Six endless chains move a wafer trolley through a vacuum tunnel. Each runs from a hand-turned sprocket to an idler, which is the part wanted here: 24 a year.

The idler turns on a fixed stainless axle of 6.03 mm, between track walls 77.9 mm apart. The chain is a duplex bush chain of 6.35 mm pitch. Its bushes are 3.3 mm in diameter, each strand is 3.18 mm wide inside, and the plates are 5.8 mm high. One strand runs on the track's centre plane and belongs to the trolley's rack. The other, 6.4 mm to one side, is the strand the sprocket drives. Bush centres must go round the idler at 10.27 mm radius, as they do on the sprocket, so that both runs stay parallel.

Moving the trolley takes about 10 N, still to be tested. With both runs pulling, the idler sees 20 N.

Pressure is 5e-11 mbar after a 150 °C bake. Oil and grease are forbidden.

With no lubricant allowed, the idler itself is the bearing: aluminium bronze running dry on the stainless axle. Brass would give off zinc in the bake. The part is round throughout, so it is turned.

A plain ridge carries the chain's bushes and needs no teeth, because the idler only turns the chain back. It is 17.25 mm in diameter, which puts the bush centres at 8.62 + 1.65 = 10.27 mm. At 2.66 mm wide it has 0.26 mm each side inside the strand. It sits 6.4 mm off centre, in the driven strand, and leaves the centre one to the rack.

The 12 mm barrel either side clears the chain's plates. It is 77.3 mm long, so the track walls keep the ridge in line with 0.3 mm of play at each end.

Only the middle 30 mm of the bore, at 6.2 mm, runs on the axle; the ends are opened to 8 mm. The ridge lies within that length, so the chain's pull doesn't tip the idler. Pressure is 20 / (30 × 6.03) = 0.11 MPa.

The part in FreeCAD (millimetres):

```python
"""Chain idler."""

import math
import FreeCAD as App
import Part
from FreeCAD import Vector

TRACK_W = 84
TRACK_T = 3.04
CHAIN_PITCH = 6.35
CHAIN_BUSH = 3.3
CHAIN_STRANDS = 6.4
SPROCKET_TEETH = 10
TOOTH_W = 2.66
SPROCKET_R = CHAIN_PITCH / 2 / math.sin(math.pi / SPROCKET_TEETH)


def rod(d, z0, z1):
    return Part.makeCylinder(d / 2, z1 - z0, Vector(0, 0, z0))


SHAFT_D = 6
IDLER_RELIEF = 8
IDLER_BEARING = 15


def make_chain_idler():
    """The chain's bushes ride on its ridge."""
    inside = TRACK_W / 2 - TRACK_T - 0.3
    body = rod(12, -inside, inside)
    ridge = rod(2 * SPROCKET_R - CHAIN_BUSH, CHAIN_STRANDS - TOOTH_W / 2, CHAIN_STRANDS + TOOTH_W / 2)
    idler = body.fuse(ridge).removeSplitter()
    idler = idler.cut(rod(SHAFT_D + 0.2, -inside, inside))
    idler = idler.cut(rod(IDLER_RELIEF, IDLER_BEARING, inside))
    idler = idler.cut(rod(IDLER_RELIEF, -inside, -IDLER_BEARING))
    return idler


result = make_chain_idler()
Part.show(result)
```
